If the controls fail, the turning upper body of a robot arm must be caught at the end of its swing. This part is the fixed half of that stop.

Distances are from the turning axis, heights from the floor.
- What arrives: a screw head, Ø24, at radius 147 mm and heights 147 to 163, from either side, with 530 J.
- It must be stopped within about 15 mm. The drive may then go on pushing with 2150 N m, which alone must not deform the part.
- Seat: a pad at height 140, with two M12 threads, 80 mm apart, on a line that passes the axis at 198 mm. Each M12 screw shears at about 62 kN.
- The way in from the pad is a notch 40 mm wide.
- The turning body passes over the pad from height 165, and over the notch from 163. Further in, at the finger's own height, its gear flange turns and reaches out to radius 125 mm.
- After a crash it is changed from outside, with the robot standing. 300 a year.

A stiff stop would pass 530 J on as a huge force, so this one is meant to bend. It is a finger of soft S355 plate, 20 mm thick, laser-cut, then drilled and counterbored.

The neck grows from 20 mm at the tip to 26 at the root. Where the root's fillet ends it is 25.3 wide. At the 400 MPa usual for such plate (the standard's minimum is 345), it yields at 400 × 20 × 25.3² / 4 = 1280 N m. The head strikes 30 mm further in, so it meets 43 kN. Bending through 24° (0.42 rad) takes 537 J in about 12 mm. The drive pushes only 2150 / 0.147 = 14.6 kN, so it can't fold the finger.

The foot is 108 × 30 mm. As the steel hardens to about 55 kN, each screw sees 45 kN, below its 62. The screws are sunk 10 mm, so their heads end at height 162; left on top they would hit the turning body.

CAD program (CadQuery, mm):

```python
"""J1 stop. Lies in the way of the turning body's stop screw. The turning axis is at x = y = 0; z = 0 is the pad, 140 above the floor."""

import cadquery as cq

CLEAR, SPOT = 13.5, 20  # M12
STOP_T, STOP_SEAT = 20, 10  # plate of the finger, and what is left of it under the screws' heads
J1_STOP_TIP, J1_STOP_ROOT, J1_STOP_NECK, J1_STOP_FOOT, J1_STOP_PITCH = 130, 183, (20, 26), (30, 108), 80

J1_STOP_HOLES = [(-J1_STOP_ROOT - J1_STOP_FOOT[0] / 2, side * J1_STOP_PITCH / 2) for side in (-1, 1)]


def both_sides(half):
    return half + [(x, -y) for x, y in half[::-1]]


(tip, root), (depth, width) = J1_STOP_NECK, J1_STOP_FOOT

profile = both_sides([(-J1_STOP_TIP, tip / 2), (-J1_STOP_ROOT, root / 2), (-J1_STOP_ROOT, width / 2), (-J1_STOP_ROOT - depth, width / 2)])

# A stop that is cut from plate, with two sunk screws in its foot.
result = (
    cq.Workplane("XY")
    .polyline(profile)
    .close()
    .extrude(STOP_T)
    .edges("|Z")
    .filter(lambda e: abs(abs(e.Center().y) - root / 2) < 0.01)
    .fillet(6)
    .edges("|Z and >X")
    .fillet(4)
    .edges("|Z and (<Y or >Y)")
    .fillet(5)
    .faces(">Z")
    .workplane(origin=(0, 0, 0))
    .pushPoints(J1_STOP_HOLES)
    .cboreHole(CLEAR, SPOT, STOP_T - STOP_SEAT)
)
```
